The strength of a laboratory ultrasonic probe is set by a rotary control on a panel sloped at 45°. This part lets the user turn the control and read the setting. Heights are from the panel's face.

- The control's shaft is Ø6.35 mm and ends at 15.5 mm. From 7 mm upward it has a flat, 2.4 mm from its axis, on the side opposite the setting to be read.
- A Ø18 mm washer, a nut 16 mm across flats reaching 5.9 mm, and an M10 bush reaching 6 mm surround the shaft. They must be hidden and never rubbed.
- Dial marks begin 13.5 mm from the axis, spread over 300°, and must stay visible.
- Turning takes up to 20 N mm.
- The panel is splashed and wiped.
- 1,500 are needed a year, with no tooling of their own.

With no tooling allowed, the knob is turned from 6061 aluminium bar, then milled, drilled and anodised black.

At Ø25.4 mm it stops 0.8 mm short of the dial marks, and 20 N mm needs only 20 / 12.7 = 1.6 N at the rim. It is 19 mm high.

A recess of Ø20 × 6 mm underneath swallows the nut, whose corners measure 18.5 mm. The 6.4 mm bore is 15 mm deep. If the knob is pushed down until the shaft bottoms, it still stands 0.5 mm off the panel and clears the bush by 0.5 mm.

An M4 set screw hole, 10.5 mm above the knob's underside, meets the shaft's flat, so the knob can't slip round. The pointer lies exactly opposite that hole, and so always agrees with the shaft. It is a groove 1 mm wide and 0.4 mm deep, cut from the middle of the top to the rim and on down the side, towards the dial marks. Anodised with the rest and left bare, it would be black on black and too faint to read the setting by. So after anodising, the whole groove is filled with white enamel and the surplus wiped off, which gives a white line 1 mm wide.

The model, in CadQuery:

```python
"""Amplitude knob. The pointer lies along +x, and the set screw opposite.

z = 0 is the knob's underside, which is set 1 mm above the panel's face.
"""

import cadquery as cq

KNOB_D = 25.4
KNOB_H = 19
POINTER_W = 1
POINTER_DEEP = 0.4
KNOB_BORE_DEEP = 15
KNOB_RECESS_D = 20
KNOB_RECESS_DEEP = 6
KNOB_SCREW_Z = 10.5
KNOB_BORE = 6.4

body = (
    cq.Workplane("XY")
    .circle(KNOB_D / 2)
    .extrude(KNOB_H)
    .edges("%CIRCLE")
    .chamfer(0.5)
)

recess = cq.Workplane("XY").circle(KNOB_RECESS_D / 2).extrude(KNOB_RECESS_DEEP)
bore = cq.Workplane("XY").circle(KNOB_BORE / 2).extrude(KNOB_BORE_DEEP)
screw = (
    cq.Workplane("YZ")
    .center(0, KNOB_SCREW_Z)
    .circle(4 / 2)
    .extrude(-KNOB_D)
)

# The pointer's groove is filled with white enamel after anodising.
pointer_top = (
    cq.Workplane("XY", origin=(KNOB_D / 2, 0, KNOB_H))
    .slot2D(KNOB_D + POINTER_W, POINTER_W)
    .extrude(-POINTER_DEEP)
)
pointer_side = (
    cq.Workplane("XY", origin=(KNOB_D / 2, 0, 0))
    .rect(2 * POINTER_DEEP, POINTER_W)
    .extrude(KNOB_H)
)

result = (
    body.cut(recess)
    .cut(bore)
    .cut(screw)
    .cut(pointer_top)
    .cut(pointer_side)
)
```
